- Closes the spare port of a vacuum pot, and comes off by hand.
- The port is a brass nipple. From its flat end face, the datum, a G1/4 male thread runs back 7 mm, then a 2 mm relief, then the flat face of a 19 mm hexagon at 9 mm. The nipple's bore is 8 mm.
- A rubber disc, 13.4 mm across and 2 mm thick, seals on the end face. It should be squeezed to 1.6 mm, however hard the cap is turned, and stay in the cap when that is taken off.
- Air presses the cap inward with at most about 10 N at full vacuum.
- Room air and washing water, 10 to 40 °C.
- 300 pieces a year.

The squeeze must not depend on the hand, so the cap's rim runs onto the hexagon and stops there. That fixes the inside depth: 9 mm of nipple plus 1.6 mm of squeezed rubber, 10.6 mm. With a 1.5 mm floor the cap is 12.1 mm long.

It is turned from round brass C360 bar, 18 mm across, which leaves 2.4 mm of wall around the thread and a rim that sits fully on the 19 mm hexagon. At the floor a groove 13.6 mm across and 2.5 mm wide does two jobs. It gives the threading tool somewhere to run out, and it keeps the 13.4 mm disc behind the thread; the disc is bowed to get it in. About 6 mm of thread engages, or 4.5 turns. The outer edges have 0.5 mm chamfers.

CAD program (build123d, mm):

```python
"""Port cap, mouth up: z = 0 is its rim, on the hexagon, so the nipple's end face (the datum) lies at z = -9."""

from build123d import *

G14 = 13.16
PORT_THREAD = 9
CAP_D = 18
CAP_FLOOR = 1.5
CAP_SEAL_FITTED = 1.6
CAP_L = PORT_THREAD + CAP_SEAL_FITTED + CAP_FLOOR  # on 4.5 turns of thread; its rim meets the hexagon and so limits the squeeze
CAP_GROOVE_D, CAP_GROOVE_W = 13.6, 2.5  # thread relief that also keeps the seal
UP = (Align.CENTER, Align.CENTER, Align.MIN)
DOWN = (Align.CENTER, Align.CENTER, Align.MAX)

with BuildPart() as cap:
    Cylinder(CAP_D / 2, CAP_L, align=DOWN)
    chamfer(cap.edges().filter_by(GeomType.CIRCLE), 0.5)
    Hole(G14 / 2, CAP_L - CAP_FLOOR)
    with Locations((0, 0, CAP_FLOOR - CAP_L)):
        Cylinder(CAP_GROOVE_D / 2, CAP_GROOVE_W, align=UP, mode=Mode.SUBTRACT)

result = cap.part
```
